- The surround of a drop-down door, at the front of a rack case 430 wide and 177 high.
- Datum: middle of the lower front edge; x right, y back, z up; mm.
- The case's body begins at y 24.
- Door: x ±207.1, z 15.4 to 160.6, 15 deep, its face at y 0. It turns forward about y 9, z 24.5; open, its face lies level at z 15.5.
- Pivot blocks, 6 thick, lie inside both sides at y 2.6 to 22.6, z 1.4 to 39.4, each with an M4 thread at y 15.5, z 27.5.
- Rack ears, 2 thick, lie outside both sides. Their M4 screws enter at y 15.5, z 27.5 and 149.5; the lower ones reach 6 past the ear, the upper ones 4.
- 50 N on the open door's edge makes each block press down with about 280 N near y 3.
- Earthed through the ears. 3,000 a year.

Beside the door only 7 mm of face is left, too little to be stiff as a flat strip. I fold the frame as a pan from one 1.2 galvanised sheet: a face and four flanges, 24 deep, which reach back to the body. The flanges stop short of one another at the corners, so a brake can fold them.

The window is 416 x 147 and leaves 0.9 round the door. Its sill is at z 14.5, 1 below the open door's face.

The blocks press on the bottom flange close to its bend, where the upright face backs it. The lower ear screws pass through 4.5 holes into the blocks. The upper ones have no block behind them, so there the flange gets tapped collars, which make 2.5 of M4 thread out of 1.2 sheet. The frame is powder coated, but both faces of the side flanges are masked for the earth.

CAD program (CadQuery, mm):

```python
"""Frame."""

import cadquery as cq

T, R = 1.2, 1.2                         # thickness and inside bend radius
BEND = T + R
M4_CLEAR = 4.5
M4_TAP = 4
COLLAR = 1.3                            # height of a tapped collar
SIDES = (-1, 1)
WIDTH = 430
HEIGHT = 177
FRAME_DEPTH = 24
OUTER = WIDTH / 2
MID = HEIGHT / 2
FRAME_SCREW = (15.5, 61)                # y, and z from the middle
WINDOW_X, WINDOW_Z = 208, (14.5, 161.5)


def channel(width, length):
    """Sheet folded to a U that opens towards +y, with its length along z."""
    outer = (
        cq.Workplane("XY")
        .box(width, FRAME_DEPTH, length, centered=(True, False, True))
        .edges("|Z and <Y").fillet(BEND)
    )
    inner = (
        cq.Workplane("XY", origin=(0, T, 0))
        .box(width - 2 * T, FRAME_DEPTH - T, length, centered=(True, False, True))
        .edges("|Z and <Y").fillet(R)
    )
    return outer.cut(inner)


def rod(y, z, d):
    """A cylinder across the whole width, to cut the holes of both sides."""
    return cq.Workplane("YZ", origin=(0, y, z)).circle(d / 2).extrude(OUTER + 1, both=True)


top_and_bottom = channel(HEIGHT, WIDTH - 2 * BEND).rotate((0, 0, 0), (0, 1, 0), 90)
left_and_right = channel(WIDTH, HEIGHT - 2 * BEND)
frame = top_and_bottom.union(left_and_right).translate((0, 0, MID))

window = (
    cq.Workplane("XY", origin=(0, 0, WINDOW_Z[0]))
    .box(2 * WINDOW_X, 2 * T, WINDOW_Z[1] - WINDOW_Z[0], centered=(True, True, False))
)
frame = frame.cut(window)

# the lower ones go on into the pivot blocks
screw_y, screw_z = FRAME_SCREW
frame = frame.cut(rod(screw_y, MID - screw_z, M4_CLEAR))

for s in SIDES:
    collar = (
        cq.Workplane("YZ", origin=(s * (OUTER - T), screw_y, MID + screw_z))
        .circle((M4_TAP + T) / 2)
        .extrude(-s * COLLAR)
    )
    frame = frame.union(collar)
frame = frame.cut(rod(screw_y, MID + screw_z, M4_TAP))

result = frame
```
